Four sloping carbon struts carry a drone, and a tray partway down ties them together. At each strut the tray ends in half a clamp; design the outer half that closes it.

- Strut: 18 mm outside, ground, with a 1 mm wall.
- The fixed half is 8 mm high along the strut. Its joint face stops 0.5 mm short of the strut's axis and has two M2.5 threads, 14.5 mm either side of that axis.
- In a 3 g landing the strut pushes outward on this piece with about 250 N.
- It must grip the strut without crushing it and come off from outside with a hex key.
- 800 a year, for outdoor use.

The strut's push goes straight into two screws, 125 N each, so a small half ring in 6061-T6 is ample. It is contoured from plate in one outline and faced to 8 mm, the height of its partner. Black anodising keeps it from corroding against the wet carbon.

The ring is 22 mm outside over an 18.05 mm bore, a wall of 2 mm. It stops 0.5 mm from the axis; with the partner that leaves a 1 mm gap, so the screws always pull on the strut.

The lugs are 3.5 mm thick. Each screw works 3.5 mm from the ring, and as the gap stays open, its tightening bends the lug too. At 0.2 N·m an M2.5 screw pulls about 0.2 / (0.2 x 0.0025) = 400 N. With the landing's 125 N on top, that gives 525 x 3.5 / 16.3 = 113 MPa at the root, where a 4 mm radius eases the corner; 6061-T6 yields at about 275 MPa. Seats 5 mm across let the M2.5 heads lie flat beside that radius.

Tighten the screws to 0.2 N·m and no more. The pair then squeezes the strut with 800 N over 18 x 8 mm, or 5.6 MPa, which puts about 50 MPa round its 1 mm wall; the carbon bears that. At 0.5 N·m the squeeze would be 2.5 times as hard, and a landing would bring the lugs to 242 MPa, close to yielding.

CAD program (FreeCAD, mm):

```python
"""Clamp cap."""

from math import sqrt
import FreeCAD as App
import Part
from FreeCAD import Vector

M25 = 2.5
CLEAR = {M25: 2.7}
SPOT_D = 6
LUG_ROOT_R = 4  # where a clamp lug meets its ring
TUBE_PLAY = 0.05
LEG_D = 18
RING_D, RING_H, RING_GAP, RING_LUG_Y, RING_LUG_END = 22, 8, 1, 14.5, 17.5
RING_CAP_LUG_T = 3.5


def drill(mouth, diameter, depth):
    return Part.makeCylinder(diameter / 2, depth, mouth, Vector(-1, 0, 0))


def split_ring_section(outside, bore, gap, lug_reach, lug_t):
    """Half a clamp ring, above its split, with a wing each side."""
    r_out, r_in = outside / 2, bore / 2
    low, top = gap / 2, gap / 2 + lug_t
    bore_x = sqrt(r_in**2 - low**2)

    # The root fillet touches the lug's top and the outside of the ring
    root_y = top + LUG_ROOT_R
    root_x = sqrt((r_out + LUG_ROOT_R)**2 - root_y**2)
    root = Vector(root_x, root_y, 0)
    on_lug = Vector(root_x, top, 0)
    on_ring = root * (r_out / (r_out + LUG_ROOT_R))
    to_middle = (on_lug - root) + (on_ring - root)
    middle = root + to_middle * (LUG_ROOT_R / to_middle.Length)

    def other(p):
        return Vector(-p.x, p.y, 0)

    right = [Vector(bore_x, low, 0), Vector(lug_reach, low, 0), Vector(lug_reach, top, 0), on_lug]
    left = [other(p) for p in reversed(right)]
    edges = [Part.LineSegment(a, b).toShape() for a, b in zip(right, right[1:])]
    edges.append(Part.Arc(on_lug, middle, on_ring).toShape())
    edges.append(Part.Arc(on_ring, Vector(0, r_out, 0), other(on_ring)).toShape())
    edges.append(Part.Arc(other(on_ring), other(middle), other(on_lug)).toShape())
    edges += [Part.LineSegment(a, b).toShape() for a, b in zip(left, left[1:])]
    edges.append(Part.Arc(left[-1], Vector(0, r_in, 0), right[0]).toShape())
    return Part.Face(Part.Wire(edges))


def ring_section(lug_t):
    return split_ring_section(RING_D, LEG_D + TUBE_PLAY, RING_GAP, RING_LUG_END, lug_t)


seat = RING_GAP / 2 + RING_CAP_LUG_T
section = ring_section(RING_CAP_LUG_T)
section.Placement = App.Placement(Vector(0, 0, -RING_H / 2), App.Rotation(Vector(0, 0, 1), -90))
cap = section.extrude(Vector(0, 0, RING_H))
for side in (1, -1):
    mouth = Vector(RING_D, side * RING_LUG_Y, 0)
    cap = cap.cut(drill(mouth, SPOT_D - 1, RING_D - seat))
    cap = cap.cut(drill(mouth, CLEAR[M25], RING_D))

result = cap.removeSplitter()
Part.show(result)
```
